- Four are needed for a single 1.3 kg indoor robot, each carried and driven by the output of a hobby servo.
- Datum: the rim's inner face, z = 0, positive outward.
- Servo output: 25-tooth spline, 5.9 mm over the tips and 5.3 at the roots, 3.6 mm long. Its tip is at z = -0.7. It has an M3 thread 8 mm deep for a cap screw M3 × 8 with a 5.5 × 3 mm head.
- Servo collar: 13 mm across, its face at z = -4.5.
- Other screw tips on the robot reach z = -2.1, from 13 mm off the axis outward.
- Tyre: solid rubber, 67 × 8 mm, for a 60 mm rim. Its inner rib is 5 mm wide and sits on 57.6 mm. Six round keys, 2.4 mm across and 1.5 long, stand on a 29.2 mm radius at the inner side.
- Load: 5.4 N radial, 0.39 N m at stall.

Spline, tyre seat and web can be one piece if it is printed, and four wheels don't pay for a mould. I print it in resin, which can form the small spline teeth.

The socket has 0.04 mm of play on diameter and a tapered mouth to start it on the spline. The 10 mm hub around it leaves 2 mm of wall and stops 0.5 mm short of the servo's collar. The screw clamps a 2.5 mm floor and gets 5.5 mm of thread. Its head is sunk, so nothing stands out beyond the wheel's outer face.

Two 1.5 mm lips hold the tyre's rib, and six notches in the inner lip take its keys. At stall each key carries 0.39 N m / 29.2 mm / 6 = 2.2 N.

The web is 3 mm thick with five windows. A ring joins the spokes between radii of 9.5 and 16.7 mm. It starts at z = 2, clear of the screw tips.

CAD program (build123d, mm):

```python
"""Wheel."""

import math
from build123d import *

DECK_W = 158.8
LUG_T = 2.5
SPLINE_D, SPLINE_ROOT, SPLINE_TEETH = 5.9, 5.3, 25
SPLINE_TIP = 15.4
SPLINE_GRIP = 3.3
SPLINE_PLAY = 0.04
RAIL_T = 9.5
RAIL_IN = DECK_W / 2 - RAIL_T
WHEEL_W = 8
WHEEL_IN = 83.5
RIM_D, RIM_BORE = 60, 54.4
BED_D, LIP_W = 57.6, 1.5  # groove for the tyre's rib
WEB_FROM, WEB_TO = 3, 6
SPOKES, GAP_ANGLE, GAP_IN, GAP_OUT, GAP_R = 5, 35, 6.3, 25.8, 1.2
RING_IN, RING_OUT, RING_FROM, RING_TO = 9.5, 16.7, 2, 4.8
HUB_D, BOSS_D = 10, 8
SOCKET_FLOOR = RAIL_IN - LUG_T + SPLINE_TIP - WHEEL_IN
HUB_SEAT = SOCKET_FLOOR + 2.5
HUB_HOLE, HUB_COUNTERBORE = 3.3, 5.9
TYRE_KEYS, KEY_D, KEY_AT = 6, 2.4, 29.2
EDGE = 0.4
UP = (Align.CENTER, Align.CENTER, Align.MIN)
DOWN = (Align.CENTER, Align.CENTER, Align.MAX)


def polar(r, angle):
    return r * math.cos(math.radians(angle)), r * math.sin(math.radians(angle))


def spline_points(play=0):
    step = 180 / SPLINE_TEETH
    return [polar(((SPLINE_ROOT if k % 2 else SPLINE_D) + play) / 2, k * step) for k in range(2 * SPLINE_TEETH)]


with BuildPart() as wheel:
    with BuildSketch(Plane.XZ):  # web, rim and tyre bed
        Polygon((0, WEB_FROM), (RIM_BORE / 2, WEB_FROM), (RIM_BORE / 2, 0), (RIM_D / 2, 0), (RIM_D / 2, LIP_W), (BED_D / 2, LIP_W),
                (BED_D / 2, WHEEL_W - LIP_W), (RIM_D / 2, WHEEL_W - LIP_W), (RIM_D / 2, WHEEL_W), (RIM_BORE / 2 + EDGE, WHEEL_W),
                (RIM_BORE / 2, WHEEL_W - EDGE), (RIM_BORE / 2, WEB_TO), (0, WEB_TO), align=None)
    revolve(axis=Axis.Z)
    with BuildSketch(mode=Mode.PRIVATE) as gap:  # one window between two spokes
        Circle(GAP_OUT)
        Circle(GAP_IN, mode=Mode.SUBTRACT)
        Polygon((0, 0), polar(RIM_D, -GAP_ANGLE / 2), polar(RIM_D, GAP_ANGLE / 2), align=None, mode=Mode.INTERSECT)
        fillet(gap.vertices().filter_by(lambda v: abs(v.Y) > 0.1), GAP_R)
    with BuildSketch():
        with PolarLocations(0, SPOKES):
            add(gap.sketch)
    extrude(amount=WHEEL_W, mode=Mode.SUBTRACT)
    with BuildSketch(Plane.XY.offset(RING_FROM)):  # ring behind the spokes
        Circle(RING_OUT)
        Circle(RING_IN, mode=Mode.SUBTRACT)
    extrude(amount=RING_TO - RING_FROM)
    with Locations((0, 0, WEB_FROM)):
        Cylinder(HUB_D / 2, WEB_FROM - SOCKET_FLOOR + SPLINE_GRIP, align=DOWN)
    with Locations((0, 0, WEB_TO)):
        boss = Cylinder(BOSS_D / 2, WHEEL_W - WEB_TO, align=UP)
    fillet(boss.edges().sort_by(Axis.Z)[-1], EDGE)
    with BuildSketch(Plane.XY.offset(SOCKET_FLOOR)):  # socket for the 25-tooth servo spline
        Polygon(*spline_points(SPLINE_PLAY), align=None)
    extrude(amount=-SPLINE_GRIP, mode=Mode.SUBTRACT)
    with Locations((0, 0, SOCKET_FLOOR - SPLINE_GRIP)):
        Cone(SPLINE_D / 2 + EDGE, SPLINE_ROOT / 2 - 0.1, 2 * EDGE, align=UP, mode=Mode.SUBTRACT)
    with Locations((0, 0, WHEEL_W)):
        CounterBoreHole(HUB_HOLE / 2, HUB_COUNTERBORE / 2, WHEEL_W - HUB_SEAT)
    with PolarLocations(KEY_AT, TYRE_KEYS):  # notches for the tyre's keys
        Cylinder(KEY_D / 2, LIP_W, align=UP, mode=Mode.SUBTRACT)

result = wheel.part
```
